An upright spindle turns a wire spool at 300 rpm. This housing holds its bearings in the deck, square to the deck's top. Heights count from that top, on the spindle's axis.

- Deck: 15 mm aluminium, bore 75 mm, four M5 threads on 87 mm.
- Bearings: two 7006, 55 mm outside and 13 mm wide, with an 8 mm spacer between them. The stack runs from 0 down to -34. Only the outer rings may touch the housing.
- Shaft seal 38 x 52 x 7 mm above the bearings. The spindle's 64 mm collar begins at +11.
- Bearing cover from below: a 3 mm spigot presses on the lower outer ring, and four M4 screws on 64 mm pull it up. It must clamp the rings whatever their width.
- Room below the deck: 82 mm across, between four posts.

The wire pulls sideways with up to 200 N at +95. Wire dust falls from above. Fifty a year.

The spindle must stand square to the deck, so spigot, flange face and bearing seat are turned in one chucking. C45 steel expands like the bearings and keeps their fit as they warm; the aluminium deck would not.

- **Bearing load.** 200 N at 95 mm, with the bearings' middles 21 mm apart, puts 200 x 101.5 / 21 = 967 N on the lower one and 1,167 N on the upper. On 55 x 13 mm that is 1.6 N/mm².
- **Flange.** 100 x 10 mm, with sunk M5 heads. The pull tips it with 19 N m. One screw, 93.5 mm from the far rim, would hold that with 203 N.
- **Shoulder.** The upper outer ring rests on a step with a 49 mm bore, clear of the inner ring. The seal sits on the other side of the same step.
- **Lower end.** It stops at -36.5, so the cover stays 0.5 mm off and its screws clamp the rings.
- **Wall.** 10 mm round the bearings, which leaves room for the cover's M4 threads.

The model, in OpenSCAD:

```openscad
// Bearing housing.

$fn = 96;

PITCH = 0.7;  // M4
CLEARANCE = 5.5;  // M5
COUNTERBORE = 9.5;
BEARING_7006 = [30, 55, 13];
slip = 0.02;  // off the shaft of a locating fit
edge = 0.5;  // broken edge
housing_flange_d = 100;
housing_flange_t = 10;
housing_d = 75;
housing_circle = 87;
seal_d = 52;
seal_t = 7;
seal_stop_d = 45;
spacer_l = 8;
abutment_d = 49;
bearing_stack = 2 * BEARING_7006[2] + spacer_l;
cover_spigot = 3;
cover_circle = 64;
cover_thread = 8;
cover_gap = 0.5;  // the cover stays off the housing, so that its screws clamp the outer rings at any width of theirs
eps = 0.01;

// Four places on a bolt circle.
module places(d, z = 0) {
    for (a = [0 : 90 : 270])
        rotate([0, 0, a]) translate([d / 2, 0, z]) children();
}

// A blind thread, upward from z = 0, with its core hole three pitches deeper.
module tapped(d, depth) {
    translate([0, 0, -eps]) {
        cylinder(d = d, h = depth + eps);
        cylinder(d = d - PITCH, h = depth + 3 * PITCH + eps);
    }
}

// Depth of the counterbore for a cap screw.
function sunk(d) = d + 0.4;

// A through hole for a cap screw, downward from z = 0.
module counterbored(d, depth) {
    translate([0, 0, -depth - eps]) cylinder(d = CLEARANCE, h = depth + 2 * eps);
    translate([0, 0, -sunk(d)]) cylinder(d = COUNTERBORE, h = sunk(d) + eps);
}

bottom = cover_gap - bearing_stack - cover_spigot;
seat = BEARING_7006[1];  // housing seat 7006
web = (housing_flange_t - seal_t) / 2;

// Half section of the turned piece.
module section() {
    body_r = (housing_d - slip) / 2;
    flange_r = housing_flange_d / 2;
    polygon([
        // outside, upward
        [body_r - edge, bottom],
        [body_r, bottom + edge],
        [body_r, 0],
        [flange_r, 0],
        [flange_r, housing_flange_t - edge],
        [flange_r - edge, housing_flange_t],
        // bore, downward
        [seal_d / 2 + edge, housing_flange_t],
        [seal_d / 2, housing_flange_t - edge],
        [seal_d / 2, 2 * web],
        [seal_stop_d / 2, 2 * web],
        [seal_stop_d / 2, web],
        [abutment_d / 2, web],
        [abutment_d / 2, 0],
        [seat / 2, 0],
        [seat / 2, bottom + edge],
        [seat / 2 + edge, bottom]
    ]);
}

difference() {
    rotate_extrude($fn = 192) section();
    places(housing_circle, housing_flange_t) counterbored(5, housing_flange_t);
    places(cover_circle, bottom) tapped(4, cover_thread);
}
```
